Each end of a robot's aluminium arm link has two polyurethane buffer rings that meet a lug at the end of travel. I need the core that holds a ring in place and takes the blow.

From the link's face: there is a 28 mm bore, 10 mm deep, with an M12 thread below its floor. The ring stands 17 mm above the face and has a 28 mm bore. Its outer end has a recess 32 mm across and 3 mm deep. At one end of the link, a casting passes 2 mm over the ring, so nothing may stand above it.

The lug pushes sideways with up to 23 kN, centred 10 mm above the face. The ring must not creep off. Four go in each robot, so 2,400 a year.

A screw alone would take this blow in bending and chew up the aluminium. I make a stout sleeve instead, turned from C45 and zinc-plated, with its fit masked.

Its body is 27.97 mm, a close slip fit in the bore, and goes 10 mm down to the floor. An M12 screw clamps it there, so the floor helps to hold it upright. At the link's face the push gives 23 kN × 10 mm = 230 N m. With a 13.5 mm hole through a 28 mm pin, that is about 113 MPa.

The top 3 mm widen to 32 mm and fill the ring's recess, which keeps the ring from creeping off. The whole pin ends level with the ring, 17 mm above the face.

The screw's head must disappear too. A 19 mm counterbore goes down to 4.5 mm above the face, so the 12 mm head ends half a millimetre below the top.

The model, in OpenSCAD:

```openscad
// Damper pin.

$fn = 96;

CLEAR_12 = 13.5;
SLIP = 0.03;  // play of spigots, taken off the shaft
EDGE = 0.5;   // chamfer of the outer corners

DAMPER_H = 17;
DAMPER_PIN_D = 28;
DAMPER_SUNK = 10;
DAMPER_RIM_D = 32;
DAMPER_RIM_Z = DAMPER_H - 3;
DAMPER_SCREW = 4.5;
DAMPER_HEAD_D = 19;

// Half section of the turned piece, with the outer corners chamfered.
module damper_pin_section() {
    pin_r = (DAMPER_PIN_D - SLIP) / 2;
    rim_r = DAMPER_RIM_D / 2;
    head_r = DAMPER_HEAD_D / 2;
    hole_r = CLEAR_12 / 2;

    polygon([
        // pin
        [pin_r - EDGE, -DAMPER_SUNK],
        [pin_r, -DAMPER_SUNK + EDGE],
        [pin_r, DAMPER_RIM_Z],
        // rim
        [rim_r - EDGE, DAMPER_RIM_Z],
        [rim_r, DAMPER_RIM_Z + EDGE],
        [rim_r, DAMPER_H - EDGE],
        [rim_r - EDGE, DAMPER_H],
        // room for the screw head
        [head_r + EDGE, DAMPER_H],
        [head_r, DAMPER_H - EDGE],
        [head_r, DAMPER_SCREW],
        // screw hole
        [hole_r + EDGE, DAMPER_SCREW],
        [hole_r, DAMPER_SCREW - EDGE],
        [hole_r, -DAMPER_SUNK + EDGE],
        [hole_r + EDGE, -DAMPER_SUNK]
    ]);
}

module pin() {
    rotate_extrude() damper_pin_section();
}

pin();
```
